A wall-climbing inspection crawler is lifted onto the pipe by two handles, one on each side. They come off by hand where headroom is short.

What the handle meets, with x forward from mid-wheelbase and y up from the axles:

- a flat pad at y 43, from x −80 to −30;
- in the pad a socket of 16 × 9 mm, long side fore and aft, 16 mm deep, centred at x −51.5, with 3.2 mm corners;
- a spring plunger with a 5 mm pin, entering the socket from behind at y 35;
- the crawler's back below the grip, at y 46 in the middle and falling to 38 at x 52.

Requirements:

- Carry 300 N upward at x 0.
- Stay below y 115.
- Fit either side of the crawler.
- Be comfortable in a bare hand, and withstand rain.
- 300 a year.

Only one end can be fixed, since the pad lies at the rear. I use that: the nose stays free, and the hand slides in from the front.

The load stands 51.5 mm ahead of the socket, so the root sees 300 N × 51.5 mm = 15.5 N m. A tenon of 15.9 × 8.9 mm, with rounded corners and its long side in the plane of bending, has a section modulus of about 310 mm³. That gives 50 MPa. At the latch hole about half the bending is left, on some 105 mm³: about 75 MPa, still low for 6061-T6.

The grip is about 16 mm high and 17 mm wide, with 4 mm rounded edges. It leaves about 28 mm for the fingers over the back. Its top reaches y 90.

The outline is milled from plate, and the edges are rounded from both sides. The handle is symmetrical across its thickness, and the latch hole goes right through the tenon. One part therefore serves both sides and latches either way round. Anodising protects it.

The model, in FreeCAD:

```python
"""Handle."""

import math
import FreeCAD as App
import Part
from FreeCAD import Vector

HANDLE_T = 17
HANDLE_EDGE = 4
PAD_TOP = 43
SOCKET_X, SOCKET, SOCKET_FLOOR, LATCH_Y = -51.5, (16, 9), 27, 35
HANDLE_OUTLINE = [(-62, PAD_TOP), (-40, PAD_TOP), (-40, 70, 9), (0, 75, 150), (38, 70, 10), (52, 62, 5), (60, 74, 6), (44, 85, 30), (0, 91, 150), (-62, 85, 17)]


def each_corner(corners):
    """Each corner (a, b, radius) of a closed outline with the directions into and out of it."""
    points = [Vector(c[0], c[1], 0) for c in corners]
    for k, (p, c) in enumerate(zip(points, corners)):
        come = p - points[k - 1]
        go = points[(k + 1) % len(points)] - p
        come.normalize()
        go.normalize()
        yield p, (c[2] if len(c) > 2 else 0), come, go


def outline(corners):
    """A face of a polygon whose corners are rounded each to its own radius."""
    ends = []
    for p, r, come, go in each_corner(corners):
        half = come.getAngle(go) / 2
        back = r * math.tan(half)
        inward = go - come
        inward.normalize()
        middle = p + inward * (r / math.cos(half) - r)
        ends.append((p - come * back, middle, p + go * back, r))
    edges = []
    for k, (start, middle, end, r) in enumerate(ends):
        edges.append(Part.LineSegment(ends[k - 1][2], start).toShape())
        if r > 0:
            edges.append(Part.Arc(start, middle, end).toShape())
    return Part.Face(Part.Wire(edges))


handle = outline(HANDLE_OUTLINE).extrude(Vector(0, 0, HANDLE_T))
handle.translate(Vector(0, 0, -HANDLE_T / 2))
rim = [e for e in handle.Edges if abs(e.CenterOfMass.z) > 1 and e.CenterOfMass.y > PAD_TOP + 1]
handle = handle.makeFillet(HANDLE_EDGE, rim)

width, thickness = SOCKET[0] - 0.1, SOCKET[1] - 0.1
bottom = SOCKET_FLOOR + 0.5
tongue = Part.makeBox(width, PAD_TOP - bottom, thickness, Vector(SOCKET_X - width / 2, bottom, -thickness / 2))
tongue = tongue.makeFillet(3.3, [e for e in tongue.Edges if e.BoundBox.YLength > 1])
handle = handle.fuse(tongue).removeSplitter()

latch = Part.makeCylinder(5.1 / 2, SOCKET[0], Vector(SOCKET_X - SOCKET[0] / 2, LATCH_Y, 0), Vector(1, 0, 0))
handle = handle.cut(latch)  # right through, so that it latches either way round

result = handle.removeSplitter()
Part.show(result)
```
